A drone's boom is a rectangular aluminium tube, 15 mm wide and 25 mm high, with a 1.2 mm wall. It swings between two plates and is guided by a shoulder screw above and another below, on one vertical line 30 mm from its pivot. We need the piece inside the tube that holds both screws.

The screws are bought: a shoulder 3 mm in diameter and 8 mm long, then 4 mm of M2.5. Outside the tube each one passes a 1.5 mm pad and a 3 mm plate, and the boom may float 0.4 mm up or down. The screw's head must never clamp the plate. Loads are those of a hand swinging the boom against its stop. There are 240 a year.

If the shoulders rested on the tube's thin wall, the screws would tilt, so I sink them into a sleeve that runs right through the tube. It is bonded in and 25 mm long, flush with both faces.

Each end has a 3.05 mm seat, 2.9 mm deep, which holds the shoulder upright. That leaves 8 − 2.9 = 5.1 mm outside the tube. Pad, plate and float add up to 4.9 mm, so the head always stays 0.2 mm or more off the plate.

Below the seat comes 4.8 mm of M2.5 thread for the screw's 4 mm. With the run-outs, 6.9 mm of solid metal remains in the middle.

I turn it from 5 mm 6061 bar, which leaves nearly 1 mm of wall round the seat and takes little out of the boom. Only the bond keeps it from turning, so the screws must be tightened lightly, to 0.25 N m at most. That alone won't hold them against the rotors' shaking, so each thread goes in with medium thread locker.

The part in OpenSCAD (millimetres):

```openscad
// Guide sleeve. Bonded in the boom; each end has a seat and a thread for a guide screw.

$fn = 96;

PITCH = 0.45;
LEAD_IN = 0.3;
BOOM_H = 25;
GUIDE_SCREW_D = 2.5;
GUIDE_SEAT_D = 3.05;
GUIDE_SEAT_DEPTH = 2.9;
GUIDE_THREAD = 4.8;
SLEEVE_D = 5;
eps = 0.01;

// Cutter for a blind thread below z = 0, with its drilled run-out.
module tapped_hole(d, depth) {
    core = (d - PITCH) / 2;
    drilled = depth + 3 * PITCH;
    rotate_extrude()
        polygon([
            [0, eps], [0, -drilled], [core, -drilled],
            [core, -depth], [d / 2, -depth], [d / 2, eps]
        ]);
}

// Cutter for the seat and thread of one guide screw, below z = 0.
module guide_hole() {
    translate([0, 0, -GUIDE_SEAT_DEPTH]) {
        cylinder(d = GUIDE_SEAT_D, h = GUIDE_SEAT_DEPTH + eps);
        tapped_hole(GUIDE_SCREW_D, GUIDE_THREAD);
    }
}

module sleeve() {
    r = SLEEVE_D / 2;
    difference() {
        rotate_extrude()
            polygon([
                [0, 0], [r - LEAD_IN, 0], [r, LEAD_IN],
                [r, BOOM_H - LEAD_IN], [r - LEAD_IN, BOOM_H], [0, BOOM_H]
            ]);
        translate([0, 0, BOOM_H]) guide_hole();
        rotate([180, 0, 0]) guide_hole();
    }
}

sleeve();
```
